This mount holds a belt motor above a printer's deck, shaft down, and steadies two idler axles. Datum: motor axis at the deck's top; x right, y rear, z up.

- NEMA 17 motor: 42 mm square, 22 mm pilot, M3 threads on a 31 mm square, shaft 24 mm long.
- Its 16 mm pulley drives a belt at z = 16 to 22. A second belt passes at z = 26 to 32. Belts leave to the front and left.
- M3 screws can come up through the deck at all four motor positions. The one at (−15.5, −15.5) is an idler's axle.
- Another M3 axle stands at (−17, 1) and ends at z = 37. It needs a thread at its top.
- Both idler stacks end at z = 34 and must be clamped there.
- Belt pull on the shaft: up to 150 N.
- Yearly need: 200.

The idler stacks fix the underside of the top plate at z = 34. A 4 mm plate puts the motor's face at 38 mm, so its shaft reaches down to 14 mm, past the driven belt. The second axle gets 3 mm of thread in this plate.

Belts leave to the front and left, so only the right and rear sides can have walls. Both are 10 mm thick and contain three of the motor's screws. The fourth corner overhangs, and its idler stack is clamped up against it.

A 150 N pull at mid-belt, 19 mm up, tips the mount with 2,850 N mm. Over the 31 mm screw pitch that is 92 N, little for M3 screws.

Aluminium 6061-T6 is stiff and carries motor heat into the deck. The mount is milled from 42 mm square bar. An inside corner of 6.5 mm radius admits a 12 mm cutter, and the wall still clears the pulley by 3 mm. Black anodising finishes it.

CAD program (FreeCAD, mm):

```python
"""Right mount."""

import FreeCAD as App
import Part
from FreeCAD import Vector

SIDES = (-1, 1)
MOTOR_W = 42
MOTOR_CHAMFER = 4
MOTOR_HOLES = 31
MOTOR_PILOT = 22
MOTOR_SCREWS = [(a * MOTOR_HOLES / 2, b * MOTOR_HOLES / 2) for a in SIDES for b in SIDES]
MOUNT_H, MOUNT_PLATE, MOUNT_WALL, MOUNT_R, MOUNT_HOLE = 38, 4, 10, 6.5, 3.5
BACK_IDLER = (17, 1)  # inward and rearward from the motor's shaft


def rounds(axis, points, d, span):
    """Cylinders along an axis over a span; the points give the other two coordinates."""
    k = "XYZ".index(axis)
    direction = (Vector(1, 0, 0), Vector(0, 1, 0), Vector(0, 0, 1))[k]
    return [
        Part.makeCylinder(d / 2, span[1] - span[0], Vector(*p[:k], span[0], *p[k:]), direction)
        for p in points
    ]


def holes(shape, axis, points, d, span):
    return shape.cut(rounds(axis, points, d, span))


def motor_outline():
    h = MOTOR_W / 2
    c = h - MOTOR_CHAMFER
    points = [(h, -c), (h, c), (c, h), (-c, h), (-h, c), (-h, -c), (-c, -h), (c, -h), (h, -c)]
    return Part.Face(Part.makePolygon([Vector(x, y, 0) for x, y in points]))


def make_left_mount():
    inside = MOTOR_W / 2 - MOUNT_WALL
    mount = motor_outline().extrude(Vector(0, 0, MOUNT_H))
    # the pulley's room opens to the front and the inside
    room = Part.makeBox(MOTOR_W, MOTOR_W, MOUNT_H - MOUNT_PLATE, Vector(-inside, inside - MOTOR_W, 0))
    room = room.makeFillet(MOUNT_R, [e for e in room.Edges if e.BoundBox.ZLength > 1])
    mount = mount.cut(room)
    mount = holes(mount, "Z", [(0, 0)], MOTOR_PILOT + 0.1, (MOUNT_H - MOUNT_PLATE, MOUNT_H))  # NEMA 17
    mount = holes(mount, "Z", MOTOR_SCREWS, MOUNT_HOLE, (0, MOUNT_H))
    mount = holes(mount, "Z", [BACK_IDLER], 3, (MOUNT_H - MOUNT_PLATE, MOUNT_H))
    return mount


part = make_left_mount()

result = part.mirror(Vector(0, 0, 0), Vector(1, 0, 0))
Part.show(result)
```
